The hull of a small tracked robot is an open steel box, closed by a screwed lid on a rubber gasket. This part gives the lid's long edge something to seal on and screw into.

- It lies against the inside of a 4.8 mm steel side wall, level with the wall's top edge.
- Datum: the rear face of the cross bar at the bow. The hull's rear wall is 946 mm behind it.
- The lid has holes for M6 screws at 19, 314, 614 and 909 mm, 8 mm in from the wall's inner face. Lid and squeezed gasket are 4.3 mm thick together.
- The lid carries the robot's arm, which can lift one screw with 700 N.
- Mud and water splash the joint from outside.
- 20 a year.

The lid needs a flat seat and deep threads along an edge only 4.8 mm thick, too thin to tap for M6. A solid bar welded inside the wall gives both. Mild steel welds to the wall without trouble, and square bar needs only sawing and tapping.

The section is 16 x 16 mm. Its middle falls on the screw line, 8 mm from the wall, and with the wall's edge it makes a sealing face 20.8 mm wide. The threads are blind, because the gasket doesn't seal the screws themselves: through threads would open inside the hull, and splashed water could creep down them. A screw of 12 mm has 7.7 mm of grip, ample for 700 N. Its hole takes 9 mm of thread, 3 mm for the tap's lead and 1.5 mm for the drill's point, 13.5 mm in all, which leaves 2.5 mm of the bar closed. The lid's designer is asked for M6 screws of 12 mm in place of 16 mm: the longer ones would reach 11.7 mm deep, and jam in the thread before their heads touch the lid. Water that gets past a screw's head stays in the hole, so the screws are greased against rust.

At 935 mm the bar butts against the cross bar and stops 11 mm short of the rear wall, which leaves room for sawing and welding tolerance. The last thread is still 26 mm from the end. The bar is the same for both sides, and is coated with the welded hull.

CAD program (OpenSCAD, mm):

```openscad
// Ledge.

$fn = 96;

HULL_SHEET = 3.04;
THREAD = 6;
PITCH = 1;
HULL_FRONT = -405;
BOW_SEAL = 2;  // foam of 3, squeezed between the bow plate and the hull's front edges
BOW_SET = HULL_SHEET + BOW_SEAL;
MOUTH = HULL_FRONT + BOW_SET;
LEDGE = 16;
LEDGE_L = 935;
LEDGE_THREAD = 9;  // blind, for screws of 12, so that no water creeps past them into the hull
LEDGE_FRONT = MOUTH + LEDGE;
LID_SCREWS_Y = [-365, -70, 230, 525];
eps = 0.01;

// A blind thread has its core hole three pitches deeper.
module tapped_hole(d, depth, pitch) {
    translate([0, 0, -depth])
        cylinder(d = d, h = depth + eps);
    translate([0, 0, -depth - 3 * pitch])
        cylinder(d = d - pitch, h = 3 * pitch + eps);
}

difference() {
    translate([-LEDGE / 2, 0, -LEDGE / 2])
        cube([LEDGE, LEDGE_L, LEDGE]);
    for (y = LID_SCREWS_Y)
        translate([0, y - LEDGE_FRONT, LEDGE / 2])
            tapped_hole(THREAD, LEDGE_THREAD, PITCH);
}
```
